The last gear of a toy car's drive sits on the wheel's axle; there are two per car, 400,000 a year. Distances are along the axle from the car's middle plane.

- Driven by a nylon pinion: 9 teeth, module 0.3, 20 degrees, shift +0.3, 3.4 mm across, axis 5.4 mm away, teeth from 11.25 to 13.55. Reduction 3:1.
- Axle seat: 1.8 mm across, from 11.6 to 15, with a straight knurl; from there a shoulder slopes up to 2 mm at 15.2.
- The gear goes on from the inner end and needs no other fastening.
- Inboard neighbour: a turning gear with its face at 11.25.
- Outboard: a bearing boss at 13.7, 5.4 mm off the axis, and the cover at 14.4 with a recess 4 mm across that ends at 15.35.
- Torque 6.5 mN m at the motor's limit; about 500 rpm in normal running.
- Axial pull up to 20 N whenever an owner pulls the wheel off.

The hard part is holding on to the axle: 6.5 mN m at 0.9 mm radius is 7 N, and the 20 N pull acts along the knurl, where only friction resists. So the gear gets a hub that uses the whole 3.4 mm of seat. The hub is 3.6 mm across, runs in the cover's recess with 0.15 mm of end play and leaves 0.9 mm of wall round a 1.73 mm bore. The grip under the pull still has to be tested.

The toothed part has 27 teeth and is 1.8 mm wide, inside the pinion's length. It clears the inboard gear by 0.35 mm and the boss by 0.3 mm. Tooth force is 6.5/4.05 = 1.6 N, about 10 MPa at the root with a form factor of 0.3.

I mould it in acetal, which runs well against a nylon pinion. A shift of -0.3 matches that of the pinion. A 0.2 mm chamfer opens the hub's end of the bore.

The part in build123d (millimetres):

```python
"""Output gear: z = 0 is its inboard face, 11.6 from the car's middle plane, and z runs outward."""

import functools
import math
from build123d import *

DRAFT = 0.6
MODULE, PINION_TEETH, WHEEL_TEETH, SHIFT, BACKLASH = 0.3, 9, 27, 0.3, 0.07
PINION_TIP_D = 3.4
FACE = 1.8
LAYER = 2.15
FIRST_Z = 7.3
GEAR_HUB_D = 3.6
GEAR_HUB_Z = 15.2
KNURL_BLANK_D = 1.8
KNURL_GRIP = 0.07


def lean(height, angle=DRAFT):
    return abs(height) * math.tan(math.radians(angle))


def post(x, y, d, root, tip, mode=Mode.ADD, angle=DRAFT):
    """A drafted boss or cored hole along z, d across at its tip."""
    radii = (d / 2 + lean(tip - root, angle), d / 2)
    with Locations((x, y, (root + tip) / 2)):
        Cone(*(radii if tip > root else radii[::-1]), abs(tip - root), mode=mode)


def bore(x, y, d, mouth, end, lead_in=0.0):
    """A plain hole along z, with a chamfer at its mouth."""
    with Locations((x, y, (mouth + end) / 2)):
        Cylinder(d / 2, abs(end - mouth), mode=Mode.SUBTRACT)
    if lead_in:
        post(x, y, d, mouth, mouth + math.copysign(lead_in, end - mouth), Mode.SUBTRACT, 45)


@functools.cache
def teeth(count):
    """Involute teeth, 20 degrees, the first one along +x; pinions are shifted out and wheels in."""
    shift, pressure = SHIFT if count == PINION_TEETH else -SHIFT, math.radians(20)
    pitch = MODULE * count / 2
    base, root = pitch * math.cos(pressure), pitch - MODULE * (1.25 - shift)
    tip = PINION_TIP_D / 2 if count == PINION_TEETH else pitch + MODULE * (1 + shift)
    thick = MODULE * (math.pi / 2 + 2 * shift * math.tan(pressure)) - BACKLASH / 2

    def spot(r, k, side):
        roll = math.acos(min(base / r, 1))
        angle = 2 * math.pi * k / count + side * (thick / 2 / pitch + math.tan(pressure) - pressure - math.tan(roll) + roll)
        return r * math.cos(angle), r * math.sin(angle)

    with BuildSketch() as outline:
        with BuildLine():
            for k in range(count):
                for side in (-1, 1):
                    Line(spot(root, k, side), spot(base, k, side))
                    ThreePointArc(spot(base, k, side), spot((base + tip) / 2, k, side), spot(tip, k, side))
                Line(spot(tip, k, -1), spot(tip, k, 1))
                Line(spot(root, k, 1), spot(root, k + 1, -1))
        make_face()
    return outline.sketch


OUTPUT_Z = FIRST_Z + 2 * LAYER

with BuildPart() as gear:
    extrude(teeth(WHEEL_TEETH), FACE)
    post(0, 0, GEAR_HUB_D, FACE, GEAR_HUB_Z - OUTPUT_Z)
    bore(0, 0, KNURL_BLANK_D - KNURL_GRIP, GEAR_HUB_Z - OUTPUT_Z, 0, 0.2)

result = gear.part
```
